Please design the sheet that separates a live copper collector from the earthed steel end plate of an electrolyser stack. It sees 110 V DC and must read 1 megohm at 500 V when damp. Keep at least 2.5 mm along surfaces and 1.5 mm through air.

The steel plate is 220 mm square. The copper is 162 mm wide and runs from 81 mm below the centre to the plate's top edge, where a tab carries on upward. The clamp presses the middle 162 mm square with up to 180 kN, at 70 °C.

From the centre, x to the rear, y up, these pass through:
- 16 rods, 13 mm over their sleeves, at 48 mm pitch round a 192 mm square
- 15.8 mm liners at (-67, 15), (-67, -50), (67, -15), (67, 50), and 11.8 mm ones at (-67, 53), (67, -53); they locate the sheet, and are cut to the depth measured through it
- 4 mm dowels at (-71, 69), (71, -69), (65, 75)

Quantity: 200 a year.

The copper comes level with the steel plate's top edge, so the sheet has to reach that edge too. I make it 220 mm square, like the plate. There the sheet's 5 mm thickness is the whole distance between copper and steel, twice the surface path asked for. At the sides another 29 mm of surface is added, or about 7 mm at the rod holes beside the copper.

The clamp gives 180,000 / 162² = 6.9 MPa. G10 glass-epoxy laminate carries that at 70 °C with little creep, and it insulates. Both faces are milled parallel, because the liners are cut to a depth measured through the sheet.

Liner holes of 16 and 12 mm leave 0.2 mm of play, so the liners do the locating. The other holes must not compete with them: 14 mm round the 13 mm sleeves, and 6 mm round the 4 mm dowels. The rod holes have 1 mm lead-ins for the sleeves' ends.

The part in build123d (millimetres):

```python
"""Ported insulator."""

from build123d import *

PLATE = 220
PLATE_R = 3
EDGE_BREAK = 0.3
INSULATOR_T = 5
RODS_A_SIDE = 5
ROD_STEP = 48
ROD_HOLE = 14  # passes the sleeve
ROD_LEAD_IN = 1  # at both mouths of every rod hole: twice the step at the sleeve's end
DOWEL_X, DOWEL_Y = 71, 69  # the pair, from the stack's axis
KEY_X, KEY_Y = 65, 75  # the third
DOWEL_CLEAR = 6  # stays clear of the 4 mm dowels, since the liners locate the sheet
PORT_X = -67
WATER_PORT_Y = (15, -50)
GAS_PORT_Y = 53
# Of each port's sizes this sheet uses only "liner", the hole for the liner; the rest are for the end plate, pipe fittings and seals
WATER = dict(
    name="water", bore=8, liner=16, ring=9,
    stud_size="G3/8", stud=16.662, stud_pitch=1.337, stud_l=21, stud_relief=(14.7, 2.5),  # ISO 228; 25 N m with PTFE paste
    core=15.25, thread=21, drill=23.5, spot=(24.3, 1),  # the tapped port, and the spot face that centres its seal
    seal=(17.28, 19.63, 23.8, 2.03, 0.3),  # bonded seal: lip, steel inside, outside, thickness, lip's rise
    collar=(26.8, 5.5), hexagon=(27, 8.5),
    nose_size="3/4-20", nose=19.05, nose_pitch=1.27, nose_l=12, nose_relief=(17.3, 2.5),  # UNEF, double-ferrule end for 1/2 inch tube
    tube=12.9, tube_depth=12.7, cone=15.2,  # the socket takes ASTM A269 tube at its largest
)
GAS = dict(
    name="gas", bore=4, liner=12, ring=5,
    stud_size="G1/8", stud=9.728, stud_pitch=0.907, stud_l=13, stud_relief=(8.4, 2),  # ISO 228; 6 N m with PTFE paste
    core=8.8, thread=12.5, drill=15.5, spot=(16.4, 1.7),  # the tapped port and its spot face
    seal=(10.37, 12.35, 15.88, 2.03, 0.3),
    collar=None, hexagon=(17, 4),  # held by a second spanner while the tube nut is tightened
    nose_size="7/16-20", nose=11.11, nose_pitch=1.27, nose_l=11, nose_relief=(9.4, 2.5),  # UNF, double-ferrule end for 1/4 inch tube
    tube=6.5, tube_depth=8, cone=8.4,  # the socket takes ASTM A269 tube at its largest
)
ROD_ROW = [(k - (RODS_A_SIDE - 1) / 2) * ROD_STEP for k in range(RODS_A_SIDE)]
RODS = [(x, y) for x in ROD_ROW for y in ROD_ROW if ROD_ROW[-1] in (abs(x), abs(y))]


def both_halves(points):
    return [*points, *[(-x, -y) for x, y in points]]


WATER_PORTS = both_halves([(PORT_X, y) for y in WATER_PORT_Y])
GAS_PORTS = both_halves([(PORT_X, GAS_PORT_Y)])
PORTS = [(WATER, WATER_PORTS), (GAS, GAS_PORTS)]
DOWELS = [*both_halves([(-DOWEL_X, DOWEL_Y)]), (KEY_X, KEY_Y)]


def plate_sketch():
    with BuildSketch() as plate:
        RectangleRounded(PLATE, PLATE, PLATE_R)
        with Locations(*RODS):
            Circle(ROD_HOLE / 2, mode=Mode.SUBTRACT)
    return plate.sketch


def mouths(plate, places):
    """The edges of the round holes at these places, on both faces of a flat piece."""
    circles = [wire.edge() for face in plate.faces().filter_by(Plane.XY) for wire in face.inner_wires()]
    return [edge for edge in circles if (round(edge.arc_center.X, 3), round(edge.arc_center.Y, 3)) in places]


ports = PORTS

with BuildPart() as sheet:
    extrude(plate_sketch(), amount=INSULATOR_T)
    for port, places in ports:
        with Locations(*places):
            Hole(port["liner"] / 2)
    with Locations(*DOWELS):
        Hole(DOWEL_CLEAR / 2)
    chamfer(mouths(sheet, DOWELS + WATER_PORTS + GAS_PORTS), EDGE_BREAK)
    chamfer(mouths(sheet, RODS), ROD_LEAD_IN)

result = sheet.part
```
